This housing joins elbow drive, wrist and wrist motors of a heavy robot arm. Datum: elbow axis; X forward, Y to the motor, Z up, in mm.

- Elbow reducer: face y −190, spigot 330, sixteen M12 on 372.
- Elbow motor: face y 135, pilot 180, four M12 on 215.
- Wrist tube: face x 360, centre z −55, pilot 290, twenty M12 on 338.
- Motor case: face x −200, eight M10 round z −55 at (±105, ±75) and (±75, ±268), two 10 mm dowels at (−105, 0) and (105, −145).
- A 60 mm shaft along z −55; its rear bearing, 90 outside, must float.
- Two stop buffers, 50 across, 100 kN each: 263 from the elbow, 15° and 91° above the arm's line, y −252.
- Dress plate: four M10, 180 × 140, above, centred at x 103, z 271 and sloping 22° down to the front.
- Clocking pins, 10 mm: one in the reducer's face at x 186, z 0, one in the wrist tube's at y 0, z 114.
- Cable clamps: one M12 each, from above, at (335, −200, 114) and (250, −140, 142). Earth stud: M6, from above, at (300, −160, 114).
- On the motor's side: hose post, M12 at (130, 165, −150); cable splitter, two M6 at (−160, 130, 182) and (−40, 130, 182); a 90 mm cap, 10 thick, at (235, 172, −55).

The wrist bends the front with 6 kN m. Splash, 55 °C. 400 yearly.

Four large faces in different directions, with a shaft running through, call for a hollow body. It is a cored sand casting in A356, because its weight hangs on the shoulder drive. Only the seats are milled.

The walls are 14 mm. Near the front the section is about 336 × 362 mm, and 6 kN m gives some 5 N/mm², so stiffness and pouring set the wall, not strength. The body tapers from a tall, nearly rectangular rear, which suits the motor case, to a round front flange of 370 mm.

The rear bearing's 90 mm bore goes right through, so the bearing can slide as the shaft warms.

Both buffers stand on the ends of one curved ridge, 50 mm wide and about 350 mm long, with four ribs. A 100 kN hit shears it with about 6 N/mm². Pads for the dress plate and cable clamps are cast on.

The part in CadQuery (millimetres):

```python
"""Arm housing."""

import math
import cadquery as cq

ARM_DROP = 55
A3_RANGE = (-94, 150)
STOCK = 4  # left on the castings wherever they are machined
LEAD = 0.8  # lead-in at the mouth of a seat
PITCH = {6: 1, 10: 1.5, 12: 1.75}
TAP_DRILL = {6: 5, 10: 8.5, 12: 10.2}
CLOCK_PIN = 10
CLOCK_PRESSED = 14


class Seat:
    def __init__(self, at, d, height, lead=False):
        self.at, self.d, self.height, self.lead = at, d, height, lead


class Holes:
    def __init__(self, at, spots, d, depth, tap=False):
        self.at, self.spots, self.d, self.depth, self.tap = at, spots, d, depth, tap


def facing(way, x=0, y=0, z=0):
    """The plane through a point that looks along an axis."""
    normal = {"X": (1, 0, 0), "Y": (0, 1, 0), "Z": (0, 0, 1)}[way[1]]
    x_dir = cq.Vector(0, 1, 0) if way[1] == "X" else cq.Vector(1, 0, 0)
    return cq.Plane(cq.Vector(x, y, z), x_dir, cq.Vector(*normal) * (1 if way[0] == "+" else -1))


def shifted(at, u, v, w=0):
    return cq.Plane(at.toWorldCoords((u, v, w)), at.xDir, at.zDir)


def polar(radius, angle):
    return radius * math.cos(math.radians(angle)), radius * math.sin(math.radians(angle))


def circle_of(count, diameter, first=0.0):
    return [polar(diameter / 2, first + 360 * k / count) for k in range(count)]


def corners_of(u, v):
    return [(u / 2, v / 2), (-u / 2, v / 2), (-u / 2, -v / 2), (u / 2, -v / 2)]


def tapped(at, spots, size, depth):
    return Holes(at, spots, size, depth, True)


def clock_hole(at, radius, angle=0, depth=CLOCK_PRESSED + 1):
    return Holes(at, [polar(radius, angle)], CLOCK_PIN, depth)


CENTRE = [(0, 0)]
MAIN_MOTOR_PILOT, MAIN_MOTOR_CIRCLE = 180, 215
PILOT_SEAT = 8
A3_LUG_ANGLE = 205
ELBOW_GEAR_SPIGOT, ELBOW_GEAR_HEIGHT = 330, 93
ELBOW_GEAR_CASE_SPOTS, ELBOW_GEAR_PIN = circle_of(16, 372, 11.25), (186, 0)


def earth_hole(at):
    return tapped(at, CENTRE, 6, 12)


STOP_MARGIN = 2  # degrees from the software limit to the buffer
SPLITTER_SPOTS = [(0, -60), (0, 60)]
A3_OUT_Y = -283
A3_STOP_R, A3_STOP_Y, A3_LUG = 250, -252, (60, 64)  # sides of the neighbour's lug that strikes the buffers, along the radius and round it
ARM_WALL, ARM_REAR, ARM_FRONT, ARM_FLANGE = 14, -200, 360, 370
ARM_ROWS = [(-204, -122, 122, -345, 300, 6), (-120, -140, 126, -322, 322, 5), (0, -158, 126, -262, 278, 4), (150, -160, 147, -240, 192, 3), (260, -168, 168, -228, 134, 2.2), (330, -174, 174, -229, 119, 2)]
A3_SEAT_Y, A3_MOTOR_Y = A3_OUT_Y + ELBOW_GEAR_HEIGHT, 135
A3_MOTOR_AT = facing("+Y", y=A3_MOTOR_Y)
ROOT_CIRCLE, ROOT_PILOT = 338, 290
ROOT_SPOTS = circle_of(20, ROOT_CIRCLE, 9)
CASE_SPOTS, CASE_DOWELS = corners_of(210, 150) + corners_of(150, 536), [(-105, 0), (105, 145)]
INSPECTION, INSPECTION_CAP = facing("+Y", 235, 172, -ARM_DROP), (90, 10)
DRESS = facing("+Z", 205, 0, 230).rotated((0, 22, 0))  # under the dress pack's plate
DRESS_FEET = [(x, y) for x in (-20, -200) for y in (-70, 70)]
LOOP_POST, ARM_TOP = facing("+Y", 130, 165, -150), facing("+Z", -135, -7, 330)
ARM_SPLIT = cq.Plane(cq.Vector(-100, 130, 182), cq.Vector(0, 0, -1), cq.Vector(0, 1, 0))
LEDGE_HEIGHT = 114
CONDUIT_POSTS = [facing("+Z", 335, -200, LEDGE_HEIGHT), facing("+Z", 250, -140, LEDGE_HEIGHT + 28)]
A3_BUFFER, ARM_EARTH = (50, 50, 3), facing("+Z", 300, -160, LEDGE_HEIGHT)
RIDGE, RIDGE_ARC, RIDGE_RIBS, RIDGE_ROOT = [(238, 200), (288, 200), (288, 280, 10), (238, 280, 10)], (-8, 112), (-7, 46, 76, 105), 12
RIDGE_FOOT = [(173, 184), (219, 184), (219, 214), (288, 214), (288, 174, 16), (236, 150, 20), (211, 115), (173, 115)]
A3_BUFFERS = [
    cq.Plane(
        cq.Location((0, 0, 0), (0, 1, 0), -(A3_LUG_ANGLE + limit + side * STOP_MARGIN))
        * cq.Location(facing(way, A3_STOP_R, A3_STOP_Y, side * (A3_BUFFER[1] + A3_LUG[1] / 2)))
    )
    for way, side, limit in (("-Z", 1, A3_RANGE[1]), ("+Z", -1, A3_RANGE[0]))
]
ARM_SEATS = [
    Seat(facing("-Y", y=A3_SEAT_Y), 420, STOCK),
    Seat(facing("-Y", y=A3_SEAT_Y + 25), ELBOW_GEAR_SPIGOT, 25, lead=True),
    Seat(A3_MOTOR_AT, 280, 14),
    Seat(shifted(A3_MOTOR_AT, 0, 0, -PILOT_SEAT), MAIN_MOTOR_PILOT, PILOT_SEAT, lead=True),
    Seat(facing("+X", ARM_FRONT, 0, -ARM_DROP), 380, STOCK),
    Seat(facing("+X", ARM_FRONT - 10, 0, -ARM_DROP), ROOT_PILOT, 10, lead=True),
    Seat(facing("-X", ARM_REAR, -34, -22), (330, 660), STOCK + 2),
    Seat(facing("-X", ARM_REAR + 41, 0, -ARM_DROP), 90, 41, lead=True),  # right through: the A4 shaft's rear bearing floats
    Seat(shifted(INSPECTION, 0, 0, -INSPECTION_CAP[1]), *INSPECTION_CAP, lead=True),
]
ARM_HOLES = [
    tapped(facing("-Y", y=A3_SEAT_Y), ELBOW_GEAR_CASE_SPOTS, 12, 29),
    tapped(A3_MOTOR_AT, circle_of(4, MAIN_MOTOR_CIRCLE, 45), 12, 26),
    tapped(facing("+X", ARM_FRONT, 0, -ARM_DROP), ROOT_SPOTS, 12, 29),
    tapped(facing("-X", ARM_REAR, 0, -ARM_DROP), CASE_SPOTS, 10, 20),
    Holes(facing("-X", ARM_REAR, 0, -ARM_DROP), CASE_DOWELS, 10, 16),
    clock_hole(facing("-Y", y=A3_SEAT_Y), *ELBOW_GEAR_PIN),
    clock_hole(facing("+X", ARM_FRONT, 0, -ARM_DROP), ROOT_CIRCLE / 2, 90),
]
ARM_JIG = [
    tapped(DRESS, DRESS_FEET, 10, 22),
    *[tapped(at, CENTRE, 12, 22) for at in (LOOP_POST, *CONDUIT_POSTS)],
    *[tapped(at, CENTRE, 10, 22) for at in A3_BUFFERS],
    tapped(ARM_SPLIT, SPLITTER_SPOTS, 6, 14),
    earth_hole(ARM_EARTH),
]


def outline(at, corners):
    """A closed wire on a plane through corners (u, v) or (u, v, radius)."""
    points, ends = [cq.Vector(c[0], c[1]) for c in corners], []
    for k, (point, corner) in enumerate(zip(points, corners)):
        if len(corner) < 3:
            ends.append((point,))
            continue
        back, on = (points[k - 1] - point).normalized(), (points[(k + 1) % len(points)] - point).normalized()
        half = back.getAngle(on) / 2
        reach = corner[2] / math.tan(half)
        middle = point + (back + on).normalized() * (corner[2] * (1 / math.sin(half) - 1))
        ends.append((point + back * reach, middle, point + on * reach))
    path = cq.Workplane(at).moveTo(ends[0][-1].x, ends[0][-1].y)
    for start, *arc in ends[1:] + ends[:1]:
        path = path.lineTo(start.x, start.y)
        if arc:
            path = path.threePointArc(*arc)
    return path.close()


def oblong(at, u, v, radius):
    return outline(at, [(*c, radius) for c in corners_of(u, v)])


def disc(at, d):
    return cq.Workplane(at).circle(d / 2)


def round_solid(at, profile, angle=360):
    """A half section (radius, height), revolved about the plane's axis."""
    half = cq.Plane(at.origin, at.xDir, at.yDir * -1)
    return outline(half, profile).revolve(angle, (0, 0, 0), (0, 1, 0))


def boss(at, d, length, draft):
    """A round boss under a plane, wider toward its foot."""
    foot = d / 2 + length * math.tan(math.radians(draft))
    return round_solid(at, [(0, 0), (d / 2, 0), (foot, -length), (0, -length)])


def section(x, y0, y1, z0, z1, n, mid):
    """The outline across X at x. n: 2 an ellipse, 6 nearly square; its halves meet at mid."""
    y, half, edges = (y0 + y1) / 2, (y1 - y0) / 2, []
    for high in (z1 - mid, z0 - mid):
        turns = [k * math.pi / 400 for k in range(401)]
        rise = [abs(math.sin(t)) ** (2 / n) if 0 < k < 400 else 0 for k, t in enumerate(turns)]
        fine = [cq.Vector(x, y + half * math.copysign(abs(math.cos(t)) ** (2 / n), math.cos(t)), mid + high * r) for t, r in zip(turns, rise)]
        run = [0]
        for a, b in zip(fine, fine[1:]):
            run.append(run[-1] + (b - a).Length)
        points = [fine[0]]
        for k in range(1, 12):
            s = run[-1] * k / 12
            i = sum(r <= s for r in run) - 1
            points.append(fine[i] + (fine[i + 1] - fine[i]) * ((s - run[i]) / (run[i + 1] - run[i])))
        points.append(fine[-1])
        ways = [cq.Vector(0, 0, side * high).normalized() * (run[-1] / 12) for side in (1, -1)]
        edges.append(cq.Edge.makeSpline(points, tangents=ways, parameters=list(range(13)), scale=False))
    return cq.Wire.assembleEdges(edges)


def even(rows, count=14):
    """Rows at even steps, on curves that pass through the given ones and never overshoot them."""
    steps = [b[0] - a[0] for a, b in zip(rows, rows[1:])]
    rates = [[(v - u) / h for u, v in zip(a, b)] for a, b, h in zip(rows, rows[1:], steps)]
    slopes = [rates[0], *([2 * p * q / (p + q) if p * q > 0 else 0 for p, q in zip(a, b)] for a, b in zip(rates, rates[1:])), rates[-1]]
    out = []
    for i in range(count):
        s, k = i * sum(steps) / (count - 1), 0
        while k < len(steps) - 1 and s > steps[k]:
            s, k = s - steps[k], k + 1
        t, h = s / steps[k], steps[k]
        out.append([(1 + 2 * t) * (1 - t) ** 2 * a + t * (1 - t) ** 2 * h * p + t * t * (3 - 2 * t) * b + t * t * (t - 1) * h * q for a, b, p, q in zip(rows[k], rows[k + 1], slopes[k], slopes[k + 1])])
    return out


def body(rows, wall=0, mid=0):
    """A smooth solid along X through rows (x, y0, y1, z0, z1, fullness); with a wall, the room inside it."""
    flat = [(x, y0 + wall, y1 - wall, z0 + wall, z1 - wall, n) for x, y0, y1, z0, z1, n in rows]
    if wall:
        flat = [(flat[0][0] - 1, *flat[0][1:]), *flat[1:-1], (flat[-1][0] + 1, *flat[-1][1:])]
    return cq.Workplane(obj=cq.Solid.makeLoft([section(*r, mid) for r in even(flat)]))


def seat_cut(seat):
    if isinstance(seat.d, tuple):
        return cq.Workplane(seat.at).rect(*seat.d).extrude(seat.height + 0.5).val()
    r = seat.d / 2
    mouth = [(r, seat.height - LEAD), (r + LEAD, seat.height), (r + LEAD, seat.height + 0.5)] if seat.lead else [(r, seat.height + 0.5)]
    return round_solid(seat.at, [(0, 0), (r, 0), *mouth, (0, seat.height + 0.5)]).val()


def milling(seats):
    return cq.Workplane().newObject([seat_cut(seat) for seat in seats])


def drilled_depth(holes):
    """A tap needs two pitches of drilled hole under its tip."""
    return holes.depth + 2 * PITCH[holes.d] if holes.tap else holes.depth


def hole_cuts(holes):
    r = holes.d / 2
    profile = [(0, 1), (r, 1), (r, -holes.depth)]
    if holes.tap:
        profile += [(TAP_DRILL[holes.d] / 2, -holes.depth), (TAP_DRILL[holes.d] / 2, -drilled_depth(holes))]
    profile += [(0, -drilled_depth(holes))]
    cut = round_solid(facing("+Z"), profile).val()
    return [cut.moved(cq.Location(shifted(holes.at, *spot))) for spot in holes.spots]


def drilling(*sets):
    return cq.Workplane().newObject([cut for holes in sets for cut in hole_cuts(holes)])


def round_elbow(angle):
    """The plane on the elbow's axis that looks toward -Y, turned so far up from the arm's line."""
    return facing("-Y").rotated((0, 0, angle))


def arm_room():
    """The room inside the casting."""
    elbow = facing("+Y")
    rear, front = ARM_REAR + 28, ARM_FRONT - 42
    room = body(ARM_ROWS, ARM_WALL, mid=-ARM_DROP)
    room = room.intersect(cq.Workplane().box(front - rear, 1000, 1000).translate(((rear + front) / 2, 0, 0)))
    for at, reach, width in ((ARM_TOP, 62, 130), (ARM_SPLIT, 50, 64)):  # through a gusset the rear wall feeds each pad beside it
        corner = cq.Plane(cq.Vector(ARM_REAR + 24, at.origin.y, at.origin.z), cq.Vector(1, 0, 0), cq.Vector(1, 0, 0).cross(at.zDir))
        room = room.cut(outline(corner, [(0, -reach), (reach, 0), (0, 0)]).extrude(width / 2, both=True))
    room = room.cut(disc(shifted(elbow, 0, 0, A3_SEAT_Y + 42), 404).extrude(-40))
    return room.cut(round_solid(elbow, [(0, A3_MOTOR_Y - 34), (122, A3_MOTOR_Y - 34), (126, A3_MOTOR_Y - 18), (170, A3_MOTOR_Y - 6), (170, 200), (0, 200)]))


def arm_casting():
    along, elbow = facing("+X", z=-ARM_DROP), facing("+Y")
    arm = body(ARM_ROWS, mid=-ARM_DROP)
    arm = arm.union(round_solid(along, [(0, ARM_FRONT - 48), (ARM_FLANGE / 2 - 8, ARM_FRONT - 48), (ARM_FLANGE / 2, ARM_FRONT - 36), (ARM_FLANGE / 2, ARM_FRONT + STOCK), (0, ARM_FRONT + STOCK)]))
    arm = arm.union(round_solid(elbow, [(0, A3_SEAT_Y - STOCK), (205, A3_SEAT_Y - STOCK), (205, -140, 40), (168, -60), (0, -60)]))
    arm = arm.union(round_solid(elbow, [(0, 60), (146, 60), (138, A3_MOTOR_Y + STOCK), (0, A3_MOTOR_Y + STOCK)]))
    for spot in DRESS_FEET:
        arm = arm.union(boss(shifted(DRESS, *spot), 36, 90, 4))

    # the flat on top
    spread = 30 * math.tan(math.radians(8))
    top = oblong(ARM_TOP, 96, 130, 14).val()
    foot = oblong(shifted(ARM_TOP, 0, 0, -30), 96 + 2 * spread, 130 + 2 * spread, 14 + spread).val()
    arm = arm.union(cq.Workplane(obj=cq.Solid.makeLoft([top, foot], True)))

    arm = arm.union(boss(LOOP_POST, 46, 95, 3))
    arm = arm.union(outline(facing("+Z", z=LEDGE_HEIGHT), [(220, -222, 10), (356, -222, 16), (356, -60), (220, -60)]).extrude(-34))  # shelf for the conduits
    arm = arm.union(boss(CONDUIT_POSTS[1], 36, CONDUIT_POSTS[1].origin.z + 2 - LEDGE_HEIGHT, 4))

    first, last = RIDGE_ARC
    ridge = round_solid(round_elbow(first), RIDGE, last - first)
    for at in A3_BUFFERS:
        ridge = ridge.cut(cq.Workplane(at).rect(1000, 1000).extrude(500))
    arm = arm.union(ridge)
    arm = arm.union(round_solid(round_elbow(first), RIDGE_FOOT, last - first))
    for angle in RIDGE_RIBS:
        arm = arm.union(round_solid(round_elbow(angle), [(174, 183), (286, 183), (286, 168, 8), (223, 92), (174, 92)], 6))
    for at in A3_BUFFERS:  # a blend at the root of each end
        root = cq.Plane(cq.Vector(at.origin.x, -RIDGE_FOOT[2][1], at.origin.z), at.zDir, at.zDir.cross(cq.Vector(0, -1, 0)))
        arm = arm.union(outline(root, [(-8, -2), (RIDGE_ROOT + 2, -2), (-8, RIDGE_ROOT + 8)]).extrude(24, both=True))
    arm = arm.union(oblong(ARM_SPLIT, 64, 144, 8).extrude(-40))
    arm = arm.union(disc(INSPECTION, INSPECTION_CAP[0] + 24).extrude(-42))

    arm = arm.cut(arm_room())
    arm = arm.cut(round_solid(along, [(0, ARM_REAR - 6), (39, ARM_REAR - 6), (39, -160), (0, -160)]))
    arm = arm.cut(disc(shifted(along, 0, 0, 300), ROOT_PILOT - 10).extrude(70))
    arm = arm.cut(round_solid(elbow, [(0, A3_SEAT_Y - 6), (160, A3_SEAT_Y - 6), (160, A3_SEAT_Y + 22), (168, A3_SEAT_Y + 24), (168, -104), (120, -60), (0, -60)]))
    arm = arm.cut(disc(shifted(elbow, 0, 0, 80), 160).extrude(70))
    return arm.cut(disc(INSPECTION, INSPECTION_CAP[0] - 14).extrude(-60))


arm = arm_casting().cut(milling(ARM_SEATS)).cut(drilling(*ARM_HOLES, *ARM_JIG))

result = arm
```
